A camera twists onto a port under a drone, and a small sprung pin must stop it from turning back until a knob is lifted. Heights count upward from the camera's top face. The pin drops into a notch in that face, 3.4 mm wide and 2 mm deep. It slides in the port, in a hole of 3.2 mm up to 1.8 mm, which opens through a short cone to 4.2 mm above. A spring of 3.6 mm outside diameter and 7.2 mm free length, about 1 N/mm, presses on it from a plug at 11 mm. The knob is an M2 screw that comes in from the side at 3.6 mm, through a slot that allows 2.2 mm of lift. The camera's motor can twist with 0.2 N·m at 15.3 mm radius. Rain and road salt reach it. 40,000 a year.

Strength is no issue here: 0.2 N·m at 15.3 mm is 13 N, under 2 MPa of shear in a 3 mm pin. Corrosion and free sliding matter more, so the pin is turned from 316 stainless bar. 303 machines more cleanly, but it resists road salt less well than 304, let alone 316, and a pin that pits can stick in its hole.

The nose is 3 mm across and reaches 1.6 mm into the notch, so a 2.2 mm lift clears it by 0.6 mm. Its tip is chamfered to find the notch. Above it the body grows to 4 mm, and the cone between them rests in the port's own cone. That stops the pin at the right depth with or without a camera fitted.

The pin is 7 mm long. Its top stands at 5.4 mm, which leaves the spring 5.6 mm and a preload of about 1.6 N. A cross hole at 3.6 mm is tapped M2 for the knob.

The part in CadQuery (millimetres):

```python
"""Lock pin. z runs upward, and the camera's top face lies at z = 210 (PORT_Z)."""

import cadquery as cq

PORT_Z = 210

LOCK_NOSE = PORT_Z - 1.6
LOCK_SEAT = PORT_Z + 1.8
LOCK_BODY = 3.6
KNOB_Z, SPRING_Z = LOCK_SEAT + LOCK_BODY / 2, LOCK_SEAT + LOCK_BODY

part = (
    cq.Workplane("XZ")
    .polyline([
        (0, LOCK_NOSE),
        (1.2, LOCK_NOSE),
        (1.5, LOCK_NOSE + 0.3),
        (1.5, LOCK_SEAT - 0.06),
        (2, LOCK_SEAT + 0.24),
        (2, SPRING_Z - 0.3),
        (1.7, SPRING_Z),
        (0, SPRING_Z),
    ])
    .close()
    .revolve(360, (0, 0), (0, 1))
)
bore = cq.Workplane("YZ").moveTo(0, KNOB_Z).circle(2 / 2).extrude(3, both=True)

result = part.cut(bore)
```
